The wearer of a body-powered arm takes up slack in its control cable by turning this wheel with one finger or thumb. It sits on an M4 screw, pitch 0.7 mm, that runs lengthways through a window in the forearm; from the window's hand-side wall there are 21 mm of length, and 25 mm of diameter round the screw. The cable loads the screw with up to 100 N, which the screw's own head takes, so the wheel only has to turn it, about 16 turns either way from the middle, without slipping and with wet fingers. The screw is threaded through the wheel's whole length and goes in after it. The arm has one, and 40 arms a year are built.

An M4 screw under 100 N needs roughly 0.08 N m to turn. On a 12 mm radius that is 7 N at the rim, fine for one finger, so the wheel takes nearly all the room: 24 mm across and 20 mm long.

It is turned from aluminium bar, which doesn't rust and holds a small thread. Twenty flutes are milled along the rim with a 3.2 mm cutter, 0.9 mm deep, to give wet fingers a hold.

The screw must slide in after the wheel is in its window, so the bore is a plain 4.1 mm. An M3 set screw then locks the two together. Its hole is drilled and tapped radially from the middle of the 15.5 mm fluted length. A hub 12 mm across and 4.5 mm long stands at the hand's end. The wheel is tumbled last to take off burrs.

The model, in build123d:

```python
"""Thumbwheel. Turns the tensioner's screw, on which a set screw holds it."""

from build123d import *

WHEEL_D = 24
WHEEL_L = 15.5
WHEEL_HUB = (12, 4.5)
FLUTES = 20
FLUTE_D = 3.175
FLUTE_R = WHEEL_D / 2 + 0.7
SET_SCREW_Z = WHEEL_HUB[1] + WHEEL_L / 2
WHEEL_BORE = 4.1
UP = (Align.CENTER, Align.CENTER, Align.MIN)


def rod(start, end, d):
    way = Vector(end) - Vector(start)
    return Solid.make_cylinder(d / 2, way.length, Plane(start, z_dir=way))


(hub_d, hub_l), r, bore = WHEEL_HUB, WHEEL_D / 2, WHEEL_BORE / 2
with BuildPart() as wheel:
    with BuildSketch(Plane.XZ):
        Polygon((bore, 0), (hub_d / 2, 0), (hub_d / 2, hub_l), (r, hub_l), (r, hub_l + WHEEL_L), (bore, hub_l + WHEEL_L), align=None)
    revolve(axis=Axis.Z)
    with Locations((0, 0, hub_l)):
        with PolarLocations(FLUTE_R, FLUTES):
            Cylinder(FLUTE_D / 2, WHEEL_L, align=UP, mode=Mode.SUBTRACT)
    add(rod((0, 0, SET_SCREW_Z), (r + 1, 0, SET_SCREW_Z), 3), mode=Mode.SUBTRACT)

result = wheel.part
```
